Between two belt stages in a robot's wrist drive runs a short vertical shaft, and it carries the small pulley of the second stage. Measure down from the lower end of that pulley's teeth. A large aluminium pulley with a 12 mm bore sits from 0 to 7, with four M3 threads on an 18.5 mm circle. Below it come a 1 mm shim, a 6301 bearing from 8 to 20, a spacer, and a 6201 from 28 to 38, which needs holding from below. Upward, an AT5 belt 25 mm wide runs on 18 teeth without backlash. The large pulley passes up to 4.7 N m to these teeth, reversing many times a minute. There's room down to 41. 3,000 a year.

A separate 18-tooth pulley on a 12 mm shaft would need a key or a clamp, and either can work loose under a reversing load. I make shaft and teeth in one piece of C45: turned, hobbed at the head, then ground on the journal.

The teeth are 27 mm long, which leaves 1 mm beside the belt at each end. Four 3.4 mm holes run down through them on the 18.5 mm circle, outside the journal and with 1.6 mm of steel left under the grooves. Long M3 screws clamp the head's flat end on the large pulley. They hold about 18 N m by friction, against 4.7, so the torque never passes through the journal.

The journal is ground to 12.01 mm, a light press in both inner rings. A groove of 11.5 mm below the last bearing takes a circlip.

CAD program (build123d, mm):

```python
"""Countershaft. z runs up from the robot's table: the lower end of the teeth, from which the brief measures down, lies at z = 267."""

import math
from collections import namedtuple
from build123d import *

Holes = namedtuple("Holes", "name at face way d depth tapped through sink reamed", defaults=(False, True, None, False))
Belt = namedtuple("Belt", "small large teeth width z")
Bearing = namedtuple("Bearing", "d width inner_d shoulder_d z")
Circlip = namedtuple("Circlip", "shaft thickness groove_d groove_w width lug eye")
UP, DOWN, FORWARD = (0, 0, 1), (0, 0, -1), (0, -1, 0)
ON_FACE = (Align.CENTER, Align.CENTER, Align.MIN)
CUT = Mode.SUBTRACT


def polar(r, angle, about=(0, 0)):
    return about[0] + r * math.cos(math.radians(angle)), about[1] + r * math.sin(math.radians(angle))


def bolt_circle(d, count, first=0.0, about=(0, 0)):
    return [polar(d / 2, first + 360 * k / count, about) for k in range(count)]


def pitch_r(teeth):
    return teeth * BELT_PITCH / (2 * math.pi)


PITCH = {3: 0.5, 4: 0.7, 5: 0.8, 6: 1.0, 8: 1.25, 10: 1.5}
CLEAR = {3: 3.4, 4: 4.5, 5: 5.5, 6: 6.6}
TAP_RUNOUT = 2.5  # pitches of core hole under a blind thread
REAM_STOCK, REAM_RUNOUT = 0.2, 1  # a reamed hole is drilled so much smaller, and deeper
LEAD_IN = 0.5
BELT_PITCH = 5
BELT_LAND = 0.61
BELT_TOOTH_H = 1.2
BELT_TOOTH_TIP = 2.5
BELT_FLANK = 25
BELT_TOOTH_ROOT = BELT_TOOTH_TIP + 2 * BELT_TOOTH_H * math.tan(math.radians(BELT_FLANK))
GROOVE_W = BELT_TOOTH_ROOT + 2 * BELT_LAND * math.tan(math.radians(BELT_FLANK))  # on the pitch line: the belt's own tooth, which leaves no backlash
SECOND_BELT = Belt(18, 52, 75, 25, 280.5)
BELT_ROOM = 1  # beside a belt, on each side
LOWER_BEARING = Bearing(32, 10, 18.4, 27.5, 229)
BEARING_BORE = 12
BEARING_GRIP = 0.01
PINION_Z = (SECOND_BELT.z - SECOND_BELT.width / 2 - BELT_ROOM, SECOND_BELT.z + SECOND_BELT.width / 2 + BELT_ROOM)
COUNTER_END_Z = 226.5
PINION_PCD = 18.5
COUNTER_CLIP = Circlip(12, 1, 11.5, 1.1, 1.8, 3.3, 1.7)  # DIN 471
COUNTERSHAFT_HOLES = [Holes("pulley screws", bolt_circle(PINION_PCD, 4), PINION_Z[1], DOWN, CLEAR[3], PINION_Z[1] - PINION_Z[0])]


def mouths(holes):
    return [(a, holes.face, b) if holes.way == FORWARD else (a, b, holes.face) for a, b in holes.at]


def drill(table):
    for holes in table:
        with Locations(*[Plane(mouth, z_dir=holes.way) for mouth in mouths(holes)]):
            Cylinder(holes.d / 2, holes.depth, align=ON_FACE, mode=CUT)
            if holes.tapped and not holes.through:
                Cylinder((holes.d - PITCH[holes.d]) / 2, holes.depth + TAP_RUNOUT * PITCH[holes.d], align=ON_FACE, mode=CUT)
            if holes.reamed and not holes.through:
                Cylinder((holes.d - REAM_STOCK) / 2, holes.depth + REAM_RUNOUT, align=ON_FACE, mode=CUT)
            if holes.sink:
                Cylinder(holes.sink[0] / 2, holes.sink[1], align=ON_FACE, mode=CUT)


def half_section(*corners):
    """The sketch for a revolve about z, from corners given as diameter and height."""
    with BuildSketch(Plane.XZ) as section:
        with BuildLine():
            Polyline(*[(d / 2, z) for d, z in corners], close=True)
        make_face()
    return section.sketch


def toothed(teeth, z0, z1, first=0):
    """An AT5 pulley's rim with grooves for no backlash, the first at that angle."""
    r, flank = pitch_r(teeth), math.radians(BELT_FLANK)
    tip, root = r - BELT_LAND, r - BELT_LAND - BELT_TOOTH_H
    involute = lambda angle: math.tan(angle) - angle

    def half(at):
        """Half the groove's angle at a radius, as a belt tooth's flank or corner sweeps it out."""
        by_flank = GROOVE_W / (2 * r) - involute(flank) + involute(math.acos(min(r * math.cos(flank) / at, 1)))
        by_corner = BELT_TOOTH_TIP / (2 * r) + math.acos(root / at) - math.sqrt(at ** 2 - root ** 2) / r
        return math.degrees(by_flank if at > math.hypot(root, (r - root) / math.tan(flank)) else by_corner)

    with BuildSketch() as gap:
        with BuildLine():
            left, right = ([polar(at, side * half(at)) for at in (root, root + BELT_TOOTH_H / 3, tip + 0.1)] for side in (1, -1))
            ThreePointArc(*left)
            ThreePointArc(*right)
            ThreePointArc(left[0], (root, 0), right[0])
            Polyline(left[2], (r, 0), right[2])
        make_face()
    with BuildSketch(Plane.XY.offset(z0)) as rim:
        Circle(tip)
        with PolarLocations(0, teeth, first):
            add(gap.sketch, mode=CUT)
    extrude(rim.sketch, amount=z1 - z0, dir=UP)


journal, neck, groove = BEARING_BORE + BEARING_GRIP, COUNTER_CLIP.groove_d, LOWER_BEARING.z - COUNTER_CLIP.groove_w
with BuildPart() as shaft:
    revolve(half_section((0, COUNTER_END_Z), (journal - 2 * LEAD_IN, COUNTER_END_Z), (journal, COUNTER_END_Z + LEAD_IN), (journal, groove), (neck, groove),
                         (neck, LOWER_BEARING.z), (journal, LOWER_BEARING.z), (journal, PINION_Z[0]), (0, PINION_Z[0])))
    toothed(SECOND_BELT.small, *PINION_Z)
    drill(COUNTERSHAFT_HOLES)

result = shaft.part
```
